This piece joins a servo motor to its machine and holds the front bearing. Stations run rearward from the mounting face, in mm.

- Machine: pilot 110 h7, 3 high; 130 square outline, corners on a 165 circle; four M8 bolts on a 145 circle, on the diagonals, heads behind the flange.
- Bearing: outer ring 62 x 16, stations 8 to 24, clamped from the front by an 89 disc seated at station 5. The disc has four M4 screws on a 77 circle, on the diagonals, reaching 9 in, and a 62 x 1.5 O-ring.
- Frame: begins at station 16, bore 119, O-ring 115 x 2. Four M5 x 20 screws on a 137 circle, 30 degrees clockwise from each axis seen from the front, with 1.6 washers; heads below the mounting face.
- Loads: 1,470 N across the bearing, 650 N along, 32 N m.
- Stay ahead of station 22 outside radius 36, and of station 27 inside it.
- IP67; 6,000 a year.

The bracket has to hold pilot, bearing and frame on one axis and stay watertight. Die-cast A380 gives the pockets and ribs in one shot at 6,000 a year; only the fits, faces, grooves, holes and threads are machined.

The bearing seat opens to the front, like the pilot, so both can be turned in one chucking. Behind the bearing a shoulder with a 55 mm bore gives the outer ring 3.5 mm of support. The hub round the seat is 3.5 mm thick, and eight ribs of about the same thickness tie it to the rim without a heavy section.

The M5 notches are 7.5 mm deep. Head and washer take 6.6 mm, so they stay under the mounting face, with 8.5 mm of metal below them. The corners are 12 mm thick and open behind for the M8 heads. Cores from the back lighten the other thick places down to 6 mm.

The spigot is 5.5 mm long with 0.04 mm of play. Its groove, 1.55 mm deep, squeezes the 2 mm O-ring by about a fifth.

CAD program (FreeCAD, mm):

```python
"""Front bracket."""

import math
import FreeCAD as App
import Part
from FreeCAD import Vector

STOCK = 0.6  # left on cast faces for machining
DRAFT_OUT, DRAFT_IN, DRAFT_DEEP = 1.5, 3, 2
EDGE = 0.5  # lead-in chamfers
PITCH = {2.5: 0.45, 3: 0.5, 4: 0.7, 5: 0.8}
CLEARANCE = {2.5: 2.7, 3: 3.2, 4: 4.5, 5: 5.5}
DRILL_POINT = 140
FLANGE, FLANGE_CORNER_D, FLANGE_T, FLANGE_R = 130, 165, 12, 3
MOUNT_PCD, MOUNT_HOLE = 145, 9
PILOT_D = 110
PILOT_H = 3
PILOT_PLAY = 0.02
TIE_PCD, TIE_M, FRONT_TIE_ANGLE = 137, 5, 30  # the screws that tie the brackets to the frame
NOTCH_W, NOTCH_DEPTH = 13, 7.5
FRONT_BEARING = (30, 62, 16)
FRONT_BEARING_AT = 8
FRONT_SEAT_PLAY = 0.01
COVER_AT = 5
RECESS_D = 90
COVER_PCD = 77
COVER_M = 4
COVER_TAP = 10.5
CLAMP_D = 55
COVER_RING = (62, 1.5)  # O-ring, bore and cord
COVER_NIP = 0.15  # the cover meets the outer ring this much before its seat, and so clamps it
FRAME_AT = 16
RECESS_AT = 42
RECESS_R = 12
FRAME_FRONT_BORE = 119
SPIGOT_L, SPIGOT_PLAY, SPIGOT_BORE = 5.5, 0.04, 112.6
RING_GROOVE_W = 2.6
RING_GROOVE_DEPTH = 1.55
RING_GROOVE_AT = 1.4
FRONT_WEB, FRONT_HUB_D, FRONT_HUB_END, FRONT_BOSS_END, FRONT_RIB_END = 9, 69, 26, 20, 16
FRONT_HUB_BEVEL = 2  # leaves 3 mm of air to the coil ends
RIB_T = 3.5
BOSS_D = 9
FRONT_GUTTER, FRONT_CORE_FLOOR, CORE_FROM, LUG_RIM = 3, 6 - 3, 10, 2.3
FRONT_CORE_DEPTH_FLOOR = 6
LUG_CORE_TO, EAR_CORE = (25, 39), (45, 59.8, 5)
COLLAR_CORE, COLLAR_MOUTH = (63, -47, 9.5, 4.2), (64, -46.5, 5, 6.8)  # radius, first angle, span, width
STATOR_OD = 120
QUARTERS = (0, 90, 180, 270)
FRONT_CORE_FLOOR = FRONT_CORE_DEPTH_FLOOR


def tan(degrees):
    return math.tan(math.radians(degrees))


def polar(radius, degrees):
    return radius * math.cos(math.radians(degrees)), radius * math.sin(math.radians(degrees))


def circle_of(pcd, first, count=4):
    return [polar(pcd / 2, first + 360 / count * k) for k in range(count)]


def corners_of(wide, high):
    return [(sx * wide / 2, sy * high / 2) for sx, sy in ((1, 1), (-1, 1), (-1, -1), (1, -1))]


def outline(points):
    """A wire through corners (x, y) or (x, y, radius)."""
    corners = []
    for k, (x, y, *radius) in enumerate(points):
        corner = Vector(x, y, 0)
        if not radius or radius[0] <= 0:
            corners.append([corner])
            continue
        r = radius[0]
        before, after = points[k - 1], points[(k + 1) % len(points)]
        back = (Vector(before[0], before[1], 0) - corner).normalize()
        ahead = (Vector(after[0], after[1], 0) - corner).normalize()
        half = back.getAngle(ahead) / 2
        inward = (back + ahead).normalize()
        reach = r / math.tan(half)
        corners.append([corner + back * reach, corner + inward * (r / math.sin(half) - r), corner + ahead * reach])
    edges = []
    for k, corner in enumerate(corners):
        edges.append(Part.LineSegment(corners[k - 1][-1], corner[0]).toShape())
        if len(corner) == 3:
            edges.append(Part.Arc(*corner).toShape())
    return Part.Wire(edges)


def half_section(points):
    """Half a section through the axis, in (radius, z)."""
    return Part.Face(outline(points).rotated(Vector(0, 0, 0), Vector(1, 0, 0), 90))


def revolve(section):
    return section.revolve(Vector(0, 0, 0), Vector(0, 0, 1), 360)


def cleared(profile, z):
    """All that a turning tool takes off between its profile and the plane z."""
    return half_section([*profile, (profile[-1][0], z), (profile[0][0], z)])


def ring_section(bore, outside, z0, z1):
    return half_section([(bore / 2, z0), (outside / 2, z0), (outside / 2, z1), (bore / 2, z1)])


def drill_depth(m, tapped):
    return tapped + 2 * PITCH[m]


def tapped_hole(m, depth):
    """A blind thread that goes down from z = 0."""
    core, floor = (m - PITCH[m]) / 2, drill_depth(m, depth)
    return revolve(half_section([(0, 0), (m / 2 + 0.2, 0), (m / 2, -0.2), (m / 2, -depth), (core, -depth), (core, -floor), (0, -floor - core / tan(DRILL_POINT / 2))]))


def peg(d, length, slope):
    """A drafted boss or core pin, d across at z = 0."""
    return Part.makeCone(d / 2, d / 2 - length * tan(slope), length)


def drafted_block(x0, y0, x1, y1, high, slope, radius=0):
    """A block that narrows from z = 0 to z = high."""
    sections = []
    for z in (0, high):
        inset = abs(z) * tan(slope)
        a, b, c, d, r = x0 + inset, y0 + inset, x1 - inset, y1 - inset, radius - inset
        sections.append(outline([(a, b, r), (c, b, r), (c, d, r), (a, d, r)]).translated(Vector(0, 0, z)))
    return Part.makeLoft(sections, True, True)


def tongue(length, wide, high, slope):
    """A drafted block, round about the origin and straight toward +x."""
    sections = []
    for z in (0, high):
        inset = z * tan(slope)
        r, end = wide / 2 - inset, length - inset
        arc = Part.Arc(Vector(0, r, z), Vector(-r, 0, z), Vector(0, -r, z)).toShape()
        sides = Part.makePolygon([Vector(0, -r, z), Vector(end, -r, z), Vector(end, r, z), Vector(0, r, z)])
        sections.append(Part.Wire([arc, *sides.Edges]))
    return Part.makeLoft(sections, True, True)


def notch(wide, depth, slope):
    """A screw's notch: round about the origin, open toward +x, and wide at z = 0."""
    cut = tongue(2 * wide, wide, depth, slope)
    floor = [e for e in cut.Edges if e.CenterOfMass.z > depth - 0.01 and e.CenterOfMass.x < 1.5 * wide]
    return cut.makeFillet(0.8, floor)


def kidney(radius, start, span, wide, depth):
    """A curved core that takes the metal out of a thick place; wide at z = 0."""
    middle, stop = start + span / 2, start + span
    sections = []
    for z in (0, depth):
        r = wide / 2 - z * tan(DRAFT_DEEP)
        p = [
            Vector(*polar(radius + r, start), z), Vector(*polar(radius + r, middle), z), Vector(*polar(radius + r, stop), z),
            Vector(*polar(radius, stop), z) + Vector(*polar(r, stop + 90), 0),
            Vector(*polar(radius - r, stop), z), Vector(*polar(radius - r, middle), z), Vector(*polar(radius - r, start), z),
            Vector(*polar(radius, start), z) + Vector(*polar(r, start - 90), 0),
        ]
        sections.append(Part.Wire([Part.Arc(p[k], p[k + 1], p[(k + 2) % 8]).toShape() for k in (0, 2, 4, 6)]))
    return Part.makeLoft(sections, True, True)


def rim_core(side, near, far, radius, top, depth, slope):
    """A cored pocket that goes down from z = top: the part of a rectangle that lies outside a round wall."""
    core = drafted_block(0, near, side, far, -depth, slope).translated(Vector(0, 0, top))
    core = core.cut(Part.makeCone(radius + depth * tan(slope), radius, depth, Vector(0, 0, top - depth)))
    core = core.makeFillet(1, [e for e in core.Edges if abs(e.CenterOfMass.z - top + depth / 2) < 1])
    return core.makeFillet(0.7, [e for e in core.Edges if e.CenterOfMass.z < top - depth + 0.01])


def wall_boss(d, length):
    """A boss about the origin that runs into a wall on +x."""
    return tongue(0.7 * d, d, length, DRAFT_IN)


def rib(length, high):
    wide = RIB_T + high * tan(DRAFT_IN)
    return drafted_block(-length / 2, -wide / 2, length / 2, wide / 2, high, DRAFT_IN)


def upright(x, y, z, turn=0):
    return App.Placement(Vector(x, y, z), App.Rotation(Vector(0, 0, 1), turn))


def flipped(x, y, z, turn=0):
    """Places a feature upside down."""
    return upright(x, y, z, turn) * App.Placement(Vector(0, 0, 0), App.Rotation(Vector(1, 0, 0), 180))


def placed(shape, places):
    """A copy of the shape at each place."""
    return [shape.transformed(place.toMatrix()) for place in places]


def spigot_profile(bore, face, way):
    """A bracket's spigot from its end to the rim of the joint face; way is the sense in which it stands out."""
    r, end = (bore - SPIGOT_PLAY) / 2, face + way * SPIGOT_L
    return [(SPIGOT_BORE / 2 - 2, end), (r - EDGE, end), (r, end - way * EDGE), (r, face), (FLANGE_CORNER_D / 2, face)]


def ring_groove(bore, face, way):
    """Floor diameter and both flanks of a spigot's O-ring groove."""
    return bore - 2 * RING_GROOVE_DEPTH, face + way * RING_GROOVE_AT, face + way * (RING_GROOVE_AT + RING_GROOVE_W)


FRONT_TIES = circle_of(TIE_PCD, FRONT_TIE_ANGLE)
MOUNT_HOLES = circle_of(MOUNT_PCD, 45)
COVER_SCREWS = circle_of(COVER_PCD, 45)
FRONT_SEAT_R, FRONT_SHOULDER = (FRONT_BEARING[1] + FRONT_SEAT_PLAY) / 2, FRONT_BEARING_AT + FRONT_BEARING[2]
COVER_RING_R, COVER_RING_FLOOR = FRONT_SEAT_R + 2.1, COVER_AT - COVER_NIP + 0.8 * COVER_RING[1]
PILOT_R = (PILOT_D - PILOT_PLAY) / 2
PILOT_PROFILE = [(RECESS_D / 2 - 2, -PILOT_H), (PILOT_R - EDGE, -PILOT_H), (PILOT_R, EDGE - PILOT_H), (PILOT_R, 0), (FLANGE_CORNER_D / 2 + 1, 0)]
FRONT_BORE_PROFILE = [
    (RECESS_D / 2 + 0.3, -PILOT_H), (RECESS_D / 2, 0.3 - PILOT_H), (RECESS_D / 2, COVER_AT), (COVER_RING_R, COVER_AT), (COVER_RING_R, COVER_RING_FLOOR),
    (FRONT_SEAT_R + 0.3, COVER_RING_FLOOR), (FRONT_SEAT_R, COVER_RING_FLOOR + 0.3), (FRONT_SEAT_R, FRONT_SHOULDER), (CLAMP_D / 2 - 1, FRONT_SHOULDER),
]
FRONT_SPIGOT = spigot_profile(FRAME_FRONT_BORE, FRAME_AT, 1)
FRONT_GROOVE = ring_groove(FRAME_FRONT_BORE, FRAME_AT, 1)
FRONT_NOTCHES = [upright(x, y, -STOCK, 90 * k) for k, (x, y) in enumerate(FRONT_TIES)]


def flange_blank():
    across, reach = FLANGE / 2 - FLANGE_R, FLANGE_CORNER_D / 2 - FLANGE_R  # to the centres of the corner fillets
    angle = math.degrees(math.acos(across / reach))
    y = polar(reach, angle)[1]
    sections = []
    for high in (0, FRAME_AT + 2 * STOCK):
        inset, z = high * tan(DRAFT_OUT), high - STOCK
        side, rim, r = FLANGE / 2 - inset, FLANGE_CORNER_D / 2 - inset, FLANGE_R - inset
        quarter = [
            Vector(side, -y, z), Vector(side, y, z),
            Vector(across, y, z) + Vector(*polar(r, angle / 2), 0),
            Vector(*polar(rim, angle), z), Vector(*polar(rim, 45), z), Vector(*polar(rim, 90 - angle), z),
            Vector(y, across, z) + Vector(*polar(r, 90 - angle / 2), 0),
            Vector(y, side, z),
        ]
        edges = []
        for turn in QUARTERS:
            rotation = App.Rotation(Vector(0, 0, 1), turn)
            p = [rotation.multVec(point) for point in quarter]
            edges.append(Part.LineSegment(p[0], p[1]).toShape())
            edges += [Part.Arc(p[k], p[k + 1], p[k + 2]).toShape() for k in (1, 3, 5)]
        sections.append(Part.Wire(edges))
    return Part.makeLoft(sections, True, True)


def front_casting():
    nose, joint, end = -PILOT_H - STOCK, FRAME_AT + STOCK, FRAME_AT + SPIGOT_L + STOCK
    pilot, spigot, recess, seat = PILOT_D / 2 + STOCK, FRAME_FRONT_BORE / 2 + STOCK, RECESS_D / 2 - STOCK, FRONT_SEAT_R - STOCK / 2
    wall, hub, side = SPIGOT_BORE / 2, FRONT_HUB_D / 2, FLANGE / 2 - LUG_RIM
    casting = flange_blank()
    # room for the heads of the mounting bolts
    room = drafted_block(-30, -30, 30, 30, FLANGE_T - joint, DRAFT_IN, RECESS_R)
    casting = casting.cut(placed(room, [upright(x, y, joint) for x, y in corners_of(2 * RECESS_AT + 60, 2 * RECESS_AT + 60)]))
    casting = casting.fuse([
        revolve(half_section([(0, nose), (pilot - 0.2, nose), (pilot, -STOCK), (0, -STOCK)])),
        revolve(half_section([(0, joint), (spigot + 0.1, joint), (spigot - 0.2, end), (hub + 1, end), (hub + 1, FRONT_HUB_END - FRONT_HUB_BEVEL - 1),
                              (hub - FRONT_HUB_BEVEL, FRONT_HUB_END), (0, FRONT_HUB_END)])),
    ]).removeSplitter()
    casting = casting.cut(revolve(half_section([
        (hub - tan(DRAFT_IN), FRONT_HUB_END + 1), (hub + (FRONT_HUB_END - FRONT_WEB) * tan(DRAFT_IN), FRONT_WEB, 1.5), (recess + 3, FRONT_WEB, 2), (recess + 5.5, FRONT_GUTTER, 1.5),
        (wall - (end - FRONT_GUTTER) * tan(DRAFT_DEEP), FRONT_GUTTER, 1), (wall + 5 * tan(DRAFT_DEEP), end + 5)])))
    ribs = placed(rib(wall - hub + 2, FRONT_RIB_END - FRONT_GUTTER + 1),
                  [upright(*polar((hub + wall) / 2, 22.5 + 45 * k), FRONT_GUTTER - 1, 22.5 + 45 * k) for k in range(8)])
    casting = casting.fuse(ribs).removeSplitter()
    bosses = placed(wall_boss(BOSS_D, FRONT_BOSS_END - FRONT_WEB + 1),
                    [upright(x, y, FRONT_WEB - 1, 225 + turn) for (x, y), turn in zip(COVER_SCREWS, QUARTERS)])
    casting = casting.fuse(bosses).removeSplitter()
    casting = casting.cut(revolve(half_section([
        (0, nose), (recess + 0.2, nose), (recess - 0.3, COVER_AT - STOCK, 1), (seat, COVER_AT - STOCK), (seat - 0.7, FRONT_SHOULDER - STOCK, 1), (CLAMP_D / 2 + 0.1, FRONT_SHOULDER - STOCK),
        (CLAMP_D / 2 - 0.1, FRONT_HUB_END), (0, FRONT_HUB_END)])))
    casting = casting.cut(placed(notch(NOTCH_W, NOTCH_DEPTH + STOCK, DRAFT_IN), FRONT_NOTCHES))
    casting = casting.cut(placed(peg(MOUNT_HOLE - 0.4, FLANGE_T + STOCK, DRAFT_IN), [flipped(x, y, FLANGE_T) for x, y in MOUNT_HOLES]))
    # cored from the back
    for near, far in ((CORE_FROM, LUG_CORE_TO[0]), (-LUG_CORE_TO[1], -CORE_FROM)):
        core = rim_core(side, near, far, spigot + STOCK, joint, joint - FRONT_CORE_FLOOR, DRAFT_DEEP)
        casting = casting.cut(placed(core, [upright(0, 0, 0, turn) for turn in QUARTERS]))
    for core in (kidney(*COLLAR_CORE, joint - FRONT_CORE_FLOOR), kidney(*COLLAR_MOUTH, joint - FLANGE_T)):
        casting = casting.cut(placed(core, [flipped(0, 0, joint, turn) for turn in QUARTERS]))
    ears = corners_of(2 * EAR_CORE[0], 2 * EAR_CORE[1]) + corners_of(2 * EAR_CORE[1], 2 * EAR_CORE[0])
    casting = casting.cut(placed(peg(EAR_CORE[2], FLANGE_T - FRONT_CORE_FLOOR, DRAFT_IN), [flipped(x, y, FLANGE_T) for x, y in ears]))
    return casting.removeSplitter()


bracket = front_casting()
bracket = bracket.cut(revolve(cleared(PILOT_PROFILE, -10)))
bracket = bracket.cut(revolve(half_section([(0, -PILOT_H), *FRONT_BORE_PROFILE, (0, FRONT_SHOULDER)])))
bracket = bracket.cut(revolve(cleared(FRONT_SPIGOT, 30)))
bracket = bracket.cut(revolve(ring_section(FRONT_GROOVE[0], STATOR_OD + 2, *FRONT_GROOVE[1:])))
for x, y in MOUNT_HOLES:
    bracket = bracket.cut(Part.makeCylinder(MOUNT_HOLE / 2, FRAME_AT, Vector(x, y, 0)))
    bracket = bracket.cut(Part.makeCone(MOUNT_HOLE / 2 + EDGE, MOUNT_HOLE / 2, EDGE, Vector(x, y, 0)))
for x, y in FRONT_TIES:
    bracket = bracket.cut(Part.makeCylinder(CLEARANCE[TIE_M] / 2, 40, Vector(x, y, -10)))
bracket = bracket.cut(placed(tapped_hole(COVER_M, COVER_TAP), [flipped(x, y, COVER_AT) for x, y in COVER_SCREWS]))

result = bracket.removeSplitter()
Part.show(result)
```
